Background: a small pump's crank shakes unless a mass opposite its throw balances it. Datum: the axis of the eccentric's hub, with the throw toward +y.
- Out-of-balance: 200 g mm about the shaft axis, toward -y, within 10%.
- Shaft axis: at y = -2.5.
- Hub: 18.8 mm diameter, with a flat at y = 7.5 that runs 9.5 mm from an axial step to the hub's free end. The weight is pushed on from that end.
- It must not slip or turn at 2,800 rpm, where it pulls with 17 N.
- Room: the crank chamber's floor lies 25 mm from the shaft axis.
- It must come off again for service.
- Two per pump, so 10,000 a year.

Dense material matters more than strength here, since the pull is only 17 N. Sintered steel gives the mass in a small radius, and at 10,000 a year pressing forms the outline and the D-shaped bore without machining.

I keep the part a plain prism, 8 mm thick, so it leaves the die without undercuts. A half-disc of 20.5 mm radius about the shaft axis carries the mass and clears the chamber's floor by 4.5 mm. On the throw side only a ring of 28 mm diameter remains round the hub, because metal there works against the balance. The section gives close to 200 g mm.

The bore has 0.1 mm clearance on the hub and on its flat. The flat sets the angle, and the step behind it sets the position.

Pressing cannot form a cross hole, so an M4 hole is drilled and tapped through the 6.4 mm of metal over the flat. Its set screw bears squarely on the flat.

The part in OpenSCAD (millimetres):

```openscad
// Counterweight. Origin on the hub's axis, on the face that meets the step; the throw is toward +x here, which is the brief's +y.

$fn = 96;

THROW = 2.5;
HUB_FLAT = 7.5;
WEIGHT_T = 8;
WEIGHT_BORE = 19;
WEIGHT_RING = 28;
WEIGHT_R = 20.5;

// Keeps what lies on the -x side of x.
module left_of(x) {
    size = 4 * WEIGHT_R;
    intersection() {
        children();
        translate([x - size, -size / 2]) square(size);
    }
}

// Round the eccentric's hub, with the mass opposite the throw: 200 g mm, for all that turns and a quarter of what rises and falls.
module weight_outline() {
    // inner corners, where the mass meets the ring
    offset(r = -2) offset(delta = 2)
        union() {
            // outer corners of the mass
            offset(r = 2) offset(delta = -2)
                left_of(-4)
                    translate([-THROW, 0]) circle(WEIGHT_R);
            circle(WEIGHT_RING / 2);
        }
}

// A D, 0.1 clear of the hub and its flat.
module weight_bore() {
    left_of(HUB_FLAT + 0.1) circle(WEIGHT_BORE / 2);
}

module weight() {
    difference() {
        linear_extrude(WEIGHT_T)
            difference() {
                weight_outline();
                weight_bore();
            }
        translate([0, 0, WEIGHT_T / 2])
            rotate([0, 90, 0])
                cylinder(r = 2, h = WEIGHT_RING);
    }
}

weight();
```
